Under a mower's cutting disc, three small blades each swing on a pivot. The pivot is the part to design.

- Blade: 0.6 mm thick with a 5.3 mm hole. It must swing freely all round, even with dirt in the joint.
- Disc: a flat boss with a flush metal insert, M4, 6 mm deep and 5 mm outside.
- The disc turns at 2,800 rpm, and each blade pulls outward with about 19 N. It also hits twigs and the odd stone.
- The owner changes blades with an ordinary cross-head screwdriver. Tightening torque is 1 N m and must not pinch the blade.
- Nothing may hang more than 6 mm below the boss, and grass should slide past.
- Wet grass and sap all season.
- 60,000 a year, three per mower.

The blade must stay free while the joint is tight, so this is a shoulder screw. The shoulder is 5 mm in diameter and 1.6 mm long. It seats on the insert's rim and leaves the 0.6 mm blade 1 mm of axial play and 0.3 mm in its hole, room enough for dirt.

The M4 end is 6 mm long, as deep as the insert; 4.9 mm of it is threaded. A relief groove of 3.1 mm under the shoulder lets it sit flat. This is the weakest section: 1 N m gives about 1,250 N of preload, or 166 MPa there. The blade's 19 N adds little.

With a plain thread, nothing would keep the screw from working loose under the knocks, and a loose screw throws its blade. So its thread has a nylon locking patch, put on after plating. The patch's drag takes part of the 1 N m, so the preload stays below 1,250 N. It wears with each change, so new blades get new screws.

The head is 8.8 mm wide, so the blade can't slip over it, and 2.4 mm thick with a rounded edge for the grass. It ends 4 mm below the boss. A cross recess 1.8 mm deep takes the screwdriver.

60,000 a year suits cold heading with a rolled thread. I use 23MnB4, hardened for the knocks and zinc-plated.

The model, in OpenSCAD:

```openscad
// Blade screw.

$fn = 96;

// blade screw M4, cross recess PH2
blade_thread = 6;
relief_d = 3.1;
relief_w = 1.1;
recess = [4.4, 1];       // span, width
recess_z = [-4, -2.2];

thread_r = 2;
head_r = 4.4;
head_z = [-4, -1.6];
head_round = 1.2;
shoulder_r = 2.5;
eps = 0.01;

module cross(span, width) {
    square([span, width], center = true);
    square([width, span], center = true);
}

// The shoulder ends at z = 0, and the M4 thread points up.
module blade_screw_section() {
    steps = $fn / 4;
    polygon(concat(
        [[0, head_z[0]]],
        [for (i = [0 : steps])
            let (a = -90 + 90 * i / steps)
            [head_r - head_round + head_round * cos(a),
             head_z[0] + head_round + head_round * sin(a)]],
        [
            [head_r, head_z[1]],
            [shoulder_r, head_z[1]],
            [shoulder_r, 0],
            [relief_d / 2, 0],
            [relief_d / 2, relief_w],
            [thread_r, relief_w],
            [thread_r, blade_thread + 1.5 - thread_r],
            [1.5, blade_thread],
            [0, blade_thread]
        ]
    ));
}

// a nylon locking patch goes on its thread after plating
difference() {
    rotate_extrude() blade_screw_section();

    translate([0, 0, recess_z[0] - eps])
        linear_extrude(recess_z[1] - recess_z[0] + eps)
            cross(recess[0], recess[1]);
}
```
